The lid of a lamp enclosure also positions two prealigned lamps, which users replace from above. Datum: front left fixing screw.

- M3 fixing screws at (0, 0), (103, 0), (103, 94) and (0, 94)
- Deuterium lamp, 70 g: centre (24.9, 25.4), collar 31 mm, passing downward
- Halogen lamp, 25 g: centre (80.7, 23.0), collar 16 mm
- Each flange has two M3 screws 21 mm either side of its centre, on a line 60° from x. The threads must survive many lamp changes.
- The deuterium flange has a notch for a 2 mm pin, 14.3 mm right of and 13.7 mm behind its centre, so that it fits only one way round.
- A thermostat at (26, 68), with M3 screws 12 mm to its left and right, must sense the lid's temperature; it opens at 90 °C.
- A neighbouring cover ends at y -6.5.
- 3,000 a year

Lamp position depends on hole position, and laser cutting places every large hole in one set-up. The lid is a flat plate of 3 mm aluminium 5052, anodised black.

It extends 5 mm beyond the fixing screws, which makes it 113 x 104 mm and leaves 1.5 mm to the neighbouring cover. The lamp openings are 31.3 and 16.3 mm, so each collar has 0.15 mm all round and drops in by hand.

Threads cut in aluminium would wear with lamp changes. Six 4.2 mm holes therefore take pressed-in steel nuts: two for each lamp and two for the thermostat. The nuts go in from below, so the screws pull them against the plate.

A 2 mm hole, drilled for accuracy, holds the pin that keys the deuterium lamp. The thermostat lies flat on the same plate as the lamp flanges, and 3 mm of aluminium carries the heat across to it.

The part in build123d (millimetres):

```python
"""Lamp cover. Drawn in the instrument's x and y: the front left fixing screw, the brief's datum, lies at (92, 92). The underside is at z = 0."""

from math import cos, radians, sin
from build123d import *

BENCH_TOP = 104
FOCAL, OFF_AXIS, MIRROR_GAP = 125, 15, 40
SLIT_REACH = FOCAL * cos(radians(OFF_AXIS)) - MIRROR_GAP
EXIT_X = 66
AXIS_X = EXIT_X + SLIT_REACH
LAMP_FOCUS, LAMP_REACH, LAMP_ANGLES = (AXIS_X, 160), 52, (-125, -60)  # deuterium, halogen
LAMP_EARS, LAMP_KEY, CUTOUT_AT, CUTOUT_HOLES = [(0, -21), (0, 21)], (5.5, 19), (118, 160), [(-12, 0), (12, 0)]
STOP_PIN = 2
LAMP_HOUSE = [(195, 92), (195, 186), (92, 186), (92, 92)]
CLEAR = 3.4
CUT = Mode.SUBTRACT


def polar(centre, r, angle):
    return centre[0] + r * cos(radians(angle)), centre[1] + r * sin(radians(angle))


def spots(place, points):
    return [tuple((place * Pos(*p)).position)[:2] for p in points]


LAMPS = [Location((*polar(LAMP_FOCUS, LAMP_REACH, a), BENCH_TOP + 3), -30) for a in LAMP_ANGLES]
CUTOUT = Pos(*CUTOUT_AT, BENCH_TOP + 3)
COVER_NUTS = [p for lamp in LAMPS for p in spots(lamp, LAMP_EARS)] + spots(CUTOUT, CUTOUT_HOLES)


def walled(corners, grow, r):
    with BuildSketch() as sketch:
        Polygon(*corners, align=None)
        offset(amount=grow, kind=Kind.INTERSECTION)
        fillet(sketch.vertices(), r)
    return sketch.face()


with BuildPart() as part:
    with BuildSketch():
        add(walled(LAMP_HOUSE, 5, 4))
        for points, d in ((LAMP_HOUSE, CLEAR), (COVER_NUTS, 4.2), (spots(LAMPS[0], [LAMP_KEY]), STOP_PIN), (spots(LAMPS[0], [(0, 0)]), 31.3), (spots(LAMPS[1], [(0, 0)]), 16.3)):
            with Locations(points):
                Circle(d / 2, mode=CUT)
    extrude(amount=3)

result = part.part
```
